A small gear in a robot mop's wheel carrier needs a fixed, rustproof pin to turn on, hanging from the carrier's roof. With the gear's lower face as zero, its 2.7 mm bore is 6.4 mm long, and the carrier's boss begins at 6.7 mm with a blind 2.46 mm hole up to 11.1 mm; teeth of a turning crown gear come within 3.7 mm of the pin's axis, and an axle passes 5 mm below. At motor stall, the gear pushes sideways with 27 N at 4.8 mm height and, at right angles to that, 22 N at 1.4 mm, and the slope of its teeth adds 8 N at 1.4 mm to the first push and 10 N at 4.8 mm to the second; the gear must not drop off, and 100,000 pins are used a year.

The pin is a cantilever from the boss. At its face, the two pushes give moments of 27 × 1.9 + 8 × 5.3 = 94 and 22 × 5.3 + 10 × 1.9 = 136 N mm, together 165 N mm. In a 2.5 mm section that is 108 MPa, well within stainless steel.

A head keeps the gear on. At 4.5 mm across and 0.8 mm thick it overlaps the bore and stays clear of the crown gear's teeth. Heading it from 304 wire upsets the metal in one blow and wastes none, which suits this volume.

The shank is 11.1 mm long, so it bottoms in the hole just as the head reaches its height. That fixes the gear's 0.3 mm of float. It sits 4.4 mm deep, and is knurled there to hold in the plastic.

The model, in CadQuery:

```python
"""Planet pin. Knurled at its point, which is drawn plain here, and pressed into the carrier until it bottoms."""

import cadquery as cq

SHAFT_D = 2.5
PLANET_PIN_L = 11.1
PIN_HEAD_D = 4.5
PIN_HEAD_T = 0.8


def wire_profile(d, length):
    end = d / 10
    return [(0, 0), (d / 2 - end, 0), (d / 2, end), (d / 2, length - end), (d / 2 - end, length), (0, length)]


def planet_pin_profile():
    head = PIN_HEAD_D / 2
    return [(0, -PIN_HEAD_T), (head - 0.3, -PIN_HEAD_T), (head, 0.3 - PIN_HEAD_T), (head, 0), (SHAFT_D / 2, 0), *wire_profile(SHAFT_D, PLANET_PIN_L)[3:]]


profile = planet_pin_profile()

pin = cq.Workplane("XZ").polyline(profile).close().revolve(360, (0, 0, 0), (0, 1, 0))

result = pin
```
